Inside a mains power supply, the solder side of a circuit board faces a steel tray. An insulating layer must lie between them. Datum: tray's left outer face x 0, module front y 0, underside z 0 (mm).

- Tray: 55 wide, 0.8 thick. Board underside at z 5; solder tails, up to 395 V, reach z 2.6 and y 240. Board edges come within 1.2 of the side walls.
- Seven posts, 4.2 across, at x/y 11.2/30.5, 46/45.5, 47.5/126, 28/251.5, 6.5/101, 14.2/175, 48.5/171.5.
- Keep clear of: a latch strip on the left wall up to y 71; rivets and a peg on the right wall up to y 31; a fan unit on the floor, x 12–54.2, y 132.5–164.5; an opening in the right lower edge, from x 52.6 outward, y 236–244; the front panel's flap, up to y 18.5.
- Lid skirts hang inside the walls down to z 31.6.
- Flame-retardant; air up to 65 °C.
- 200,000 a year.

The lowest tails end 1.8 mm above bare steel, too little to trust to air alone at 395 V. A film of flame-retardant polycarbonate, 0.4 thick, covers the floor as far back as the tails and still leaves 1.4 mm below them.

The board's edges are closer to the walls than its tails are to the floor, so the film folds up both sides. It stops at z 31.4, just under the lid's skirts.

A steel-rule die cuts the flat shape, and the two folds are made hot with an inside radius of 0.8. Six of the posts pass through the film and locate it; their 5.2 holes leave 0.5 all round.

The fan's cut-out runs out through the right side. On the left a strip of floor 10.7 wide stays, with its wall, and joins front and rear into one piece. The folds are cut away beside the latch, the right wall's rivets and peg, and the opening at the rear. At that opening the cut takes some of the floor too: a floor left out to x 53, where the fold begins, would cover 0.4 of it. Behind y 234 the floor therefore ends at x 52.1, 0.5 short of the opening.

The model, in FreeCAD:

```python
"""Liner."""

import FreeCAD as App
import Part
from FreeCAD import Vector

W, H, L = 55, 40, 260
T = 0.8  # sheet
PEG = (30, 30.5)
SIGHT_X, SIGHT_Y = 52.6, 240  # inner edge and middle of the opening in the right lower edge
STANDOFFS = ((11.2, 30.5), (46, 45.5), (47.5, 126), (28, 251.5), (6.5, 101), (14.2, 175), (48.5, 171.5))
STANDOFF_D = 4.2
CHIN_END = 18.5  # of the bottom flap
LEAF_END = 71
FAN = 38
FAN_LEN = 28
FAN_AT = (33.1, 148.5, 20.5)
RUBBER = 2.1
EAR_T = 2
WINDOW_X = FAN_AT[0] - FAN / 2 - RUBBER
FAN_FRONT, FAN_REAR = FAN_AT[1] - FAN_LEN / 2, FAN_AT[1] + FAN_LEN / 2
LINER_T, LINER_R, LINER_Y, LINER_H = 0.4, 0.8, (CHIN_END + 0.3, 242), 31.4
LATCH_ROOM = (7.2, LEAF_END + 3)


def span(u0, u1, v0, v1):
    """A block of height H on a rectangle from its four edges."""
    return Part.makeBox(u1 - u0, v1 - v0, H, Vector(u0, v0, 0))


def trough(inset, r):
    """A block with its long bottom edges rounded, inset from the sides and the floor."""
    block = Part.makeBox(
        W - 2 * inset, LINER_Y[1] - LINER_Y[0], LINER_H - inset, Vector(inset, LINER_Y[0], inset)
    )
    edges = [e for e in block.Edges if e.BoundBox.ZMax < inset + 0.01 and e.BoundBox.YLength > 1]
    return block.makeFillet(r, edges)


edge = T + LINER_T + LINER_R
result = (
    trough(T, LINER_R + LINER_T)
    .cut(trough(T + LINER_T, LINER_R))
    .cut(span(0, edge, 0, LATCH_ROOM[1]))
    .cut(span(W - edge, W, 0, PEG[0] + 3))
    .cut(span(WINDOW_X - 0.5, W, FAN_FRONT - EAR_T - 0.5, FAN_REAR + EAR_T + 0.5))
    .cut(span(SIGHT_X - 0.5, W, SIGHT_Y - 6, L))
    .cut([Part.makeCylinder(STANDOFF_D / 2 + 0.5, H, Vector(x, y, 0)) for x, y in STANDOFFS])
    .removeSplitter()
)
Part.show(result)
```
